In a worm-driven indexing table, the wheel's teeth are hollowed to wrap the worm, so the wheel must sit centrally over it. The wheel is fixed to the spindle, and the spindle's front bearing sets where both stand along the axis. This part corrects that position.
- It lies in a 140 mm housing bore, between a shoulder and the back of the bearing's outer ring.
- The shoulder's inner edge is at 132 mm diameter.
- The gap to fill is 1.0 mm nominal, and 0.7 to 1.3 mm once castings and bearings have been measured.
- Wheel and worm must end up centred within 0.02 mm.
- Axial load up to 10.8 kN: 7.8 kN of thrust and 3 kN of bearing preload.
- It sits in oil and does not move.
- One per table, 400 tables a year.

The gap differs from table to table by more than the 0.02 mm allowed, so no fixed thickness would do. The part is a plain flat ring, nominally 1 mm thick, cut by laser from spring steel with stock on its faces. It is then ground to the gap measured on that table. A single ring also has no joints between layers to settle under load.

Its bore is 132 mm, the same as the shoulder's inner edge, so it reaches that edge without standing out into the oil chamber. Outside it measures 139.5 mm. The 0.25 mm left all round lets it drop flat into the 140 mm bore, and the bore centres the bearing without its help.

Spread evenly, the full load presses on it with 10,800 / (π/4 × (139.5² − 132²)) = 6.8 MPa, which is little for steel.

The model, in FreeCAD:

```python
"""Centring shim."""

import FreeCAD as App
import Part
from FreeCAD import Vector

CHAMBER_D = 132
FRONT_BEARING_OD = 140
SHIM = (CHAMBER_D, FRONT_BEARING_OD - 0.5, 1)  # behind the front cup, ground to suit: it centres the wheel's throat on the worm


def make_ring(bore, od, thick):
    ring = Part.makeCylinder(od / 2, thick)
    return ring.cut(Part.makeCylinder(bore / 2, thick + 2, Vector(0, 0, -1)))


result = make_ring(*SHIM)
Part.show(result)
```
